We need the fixed half of a sliding joint for a delivery robot whose chassis changes length. A 20 mm ground shaft slides 240 mm in it and carries one side of the rear chassis.

Datum: the point on the shaft's axis directly above the front axle; distances run rearward.
- The mounting face, shim included, stands 15 mm inboard of the axis. The 3 mm chassis wall behind it ends at 248 and can take screws from 70 to 243, below the axis.
- Fully out, the shaft's front end stands at 152.
- Fully in, the block holding the shaft's rear end comes forward to 358.
- The side wall of the rear chassis slides along behind the joint, its outer face 16 mm inboard of the axis. Fully in, it starts at 262. On the left, the tip of a 6 mm long M3 cable clip screw stands 1 mm out of it, at 298 and 16 mm below the axis.
- A cover leaves 16.5 mm outboard of the axis and 18 mm above it. Fully in, a gear case of the rear chassis comes to 24 mm below it.
- Use plain acetal bushes, 20 bore, 23 outside, 25 long.

Worst steady load: 200 N upward on the shaft at 600. Expect road dirt and rain. Each robot has one per side, so 40 a year.

The shaft's load acts far behind the joint, so bush spacing matters most. The front bush can't start before 152 or the extended shaft would leave it; I put it at 155 to 180. The rear one ends at 355, just short of the moving block. That gives 175 mm between them. The 200 N then loads the rear bush with about 490 N, or 1 MPa on 20 × 25 mm.

A plain 30 × 35 mm bar of 6061-T6 does this, sawn to 295 mm. It runs 107 mm past the end of the wall to carry the rear bush. There the moving wall passes it with 1 mm to spare, but on the left the clip screw takes up all of that and would rub on the bar. I ask the designer of the rear chassis for a 5 mm screw there, fitted before the joint is put together. It ends flush with the wall, which keeps the 1 mm and lets the bar stay plain. A 21 mm hole goes right through, and 23 mm seats are opened from both ends and reamed. Each bush stops on the cone the drill leaves.

Six M6 threads lie 16 mm below the axis, where they miss the bore. They go through the full width, so the same piece can be screwed on from either face and serves both sides of the robot. It is anodised against the wet.

CAD program (CadQuery, mm):

```python
"""Guide. x runs from the shaft's axis, y rearward from the front axle, and z up from the floor, 298 below the axis.

Tapped right through, so that one piece serves both sides.
"""

import cadquery as cq

TUB_TOP = 312
ARM_Z = 298
GUIDE = (30, 35)
GUIDE_Y = (60, 355)
GUIDE_BORE = 21
GUIDE_BUSH_D, GUIDE_BUSH_L, GUIDE_BUSHES = 23, 25, (155, 330)
GUIDE_SCREWS, GUIDE_SCREW_Z = (75, 100, 130, 190, 214, 238), 282

front, rear = GUIDE_BUSHES

bore = (
    cq.Workplane("XY", origin=(0, 0, ARM_Z))
    .polyline(
        [
            (0, GUIDE_Y[0]),
            (GUIDE_BUSH_D / 2, GUIDE_Y[0]),
            (GUIDE_BUSH_D / 2, front + GUIDE_BUSH_L),
            (GUIDE_BORE / 2, front + GUIDE_BUSH_L + 0.6),  # the bushes stop on the drill's cone
            (GUIDE_BORE / 2, rear - 0.6),
            (GUIDE_BUSH_D / 2, rear),
            (GUIDE_BUSH_D / 2, GUIDE_Y[1]),
            (0, GUIDE_Y[1]),
        ]
    )
    .close()
    .revolve(360, (0, 0, 0), (0, 1, 0))
)

screws = (
    cq.Workplane("YZ")
    .pushPoints([(y, GUIDE_SCREW_Z) for y in GUIDE_SCREWS])
    .circle(6 / 2)
    .extrude(GUIDE[0] / 2, both=True)
)

result = (
    cq.Workplane("XY", origin=(0, GUIDE_Y[0], TUB_TOP - GUIDE[1]))
    .box(GUIDE[0], GUIDE_Y[1] - GUIDE_Y[0], GUIDE[1], centered=(True, False, False))
    .cut(bore)
    .cut(screws)
)
```
